A small robot's wheel gearbox needs 4,000 of these gears a year, each turning freely on a fixed 2.5 mm steel pin at up to 1,760 rpm in grease. It is driven by a brass pinion of 12 teeth, module 0.5, 16.25 mm away, which covers depths 2.4 to 7.4 mm from the arm's inner face; it drives a nylon wheel of 48 teeth, module 0.6, 18 mm away, at depths 6.7 to 10.7 mm. All teeth are straight at 20°, the pinion is shifted by +0.3 module and the nylon wheel by −0.3, fixed bosses leave it the depth from 2.5 to 11.2 mm, and the peak torque is 0.07 N m.

Centre distances and modules give the counts: 53 teeth on the driven side and 12 on the driving side. A 12-tooth pinion at 20° is undercut unless shifted by about 0.3 module, so it gets +0.3. The large wheel takes −0.3 to keep the standard distance.

At the small teeth 0.07 N m is 19 N, or about 26 MPa in bending over 4 mm of face. Acetal bears that, runs quietly against brass and nylon, and turns on the pin without a bush in a 2.62 mm bore.

Moulding both sets in one piece, in the same half of the mould, keeps them concentric. The wheel is 3.5 mm wide and cored on both faces to a 2 mm web, so it shrinks evenly. Its teeth are thinned by 0.1 mm for backlash. The whole gear is 8.4 mm long, which leaves 0.3 mm of end play.

The model, in FreeCAD:

```python
"""First gear."""

import math
import FreeCAD as App
import Part
from FreeCAD import Vector

ARM_T = 20
STAGES = [(0.5, 12, 53), (0.6, 12, 48), (0.7, 15, 54)]  # module, pinion, wheel: 63.6 in all; every mesh has straight teeth
SHIFT, THINNED = 0.3, (0.07, 0.2)  # in modules; the teeth of pinions and wheels are thinned for backlash
GEAR_W = [(2.6, 6.1), (6.7, 10.7), (11.4, 17.4)]  # where each stage's wheel lies in the arm
GEAR_PIN = 2.5


def pad(face, z0, z1):
    """The face, drawn at z = 0, as a solid from z0 to z1."""
    return face.translated(Vector(0, 0, z0)).extrude(Vector(0, 0, z1 - z0))


def spun(profile):
    """A solid turned about z from corners (r, z)."""
    points = [Vector(0, r, z) for r, z in profile]
    section = Part.Face(Part.makePolygon(points + points[:1]))
    return section.revolve(Vector(0, 0, 0), Vector(0, 0, 1), 360)


def pilot(d, mouth, floor, lead=0.4):
    """A straight hole with a lead-in at its mouth."""
    return spun([(0, mouth), (d / 2 + lead, mouth), (d / 2, mouth + math.copysign(lead, floor - mouth)), (d / 2, floor), (0, floor)])


def teeth(module, count, shift):
    """An involute spur gear's outline, 20 degrees, with a tooth on +x."""
    pitch, pressure = module * count / 2, math.radians(20)
    base, tip, root = pitch * math.cos(pressure), pitch + module * (1 + shift), pitch - module * (1.25 - shift)
    involute = lambda r: math.tan(math.acos(base / r)) - math.acos(base / r)
    half = lambda r: (math.pi / 2 + 2 * shift * math.tan(pressure) - THINNED[shift < 0]) / count + involute(pitch) - involute(max(r, base))
    at = lambda r, a: Vector(r * math.cos(a), r * math.sin(a), 0)
    arc = lambda *points: Part.Arc(*points).toShape()
    low, edges = max(base, root), []
    middle = low * 0.55 + tip * 0.45
    step = 2 * math.pi / count
    for k in range(count):
        a = k * step
        if root < base:
            edges.append(Part.LineSegment(at(root, a - half(base)), at(base, a - half(base))).toShape())
        edges.append(arc(*[at(r, a - half(r)) for r in (low, middle, tip)]))
        edges.append(arc(at(tip, a - half(tip)), at(tip, a), at(tip, a + half(tip))))
        edges.append(arc(*[at(r, a + half(r)) for r in (tip, middle, low)]))
        if root < base:
            edges.append(Part.LineSegment(at(base, a + half(base)), at(root, a + half(base))).toShape())
        edges.append(arc(at(root, a + half(root)), at(root, a + step / 2), at(root, a + step - half(root))))
    return Part.Face(Part.Wire(edges))


def wheel_teeth(stage, hub, web):
    """A stage's wheel, cored on both faces down to its web."""
    (module, _, count), (w0, w1) = STAGES[stage], GEAR_W[stage]
    wheel = pad(teeth(module, count, -SHIFT), w0, w1)
    rim, deep = module * (count / 2 - 1.55) - 2, (w1 - w0 - web) / 2
    for face, floor in ((w0, w0 + deep), (w1, w1 - deep)):
        wheel = wheel.cut(spun([(hub, face), (rim, face), (rim - 0.2, floor), (hub + 0.2, floor)]))
    return wheel


stage = 0

module, count, _ = STAGES[stage + 1]
gear = wheel_teeth(stage, module * (count / 2 + 1.3) + 0.3, 2)
gear = gear.fuse(pad(teeth(module, count, SHIFT), GEAR_W[stage][1], GEAR_W[stage + 1][1] + 0.3)).removeSplitter()
gear = gear.cut(pilot(GEAR_PIN + 0.12, GEAR_W[stage][0], ARM_T, 0.3))

result = gear
Part.show(result)
```
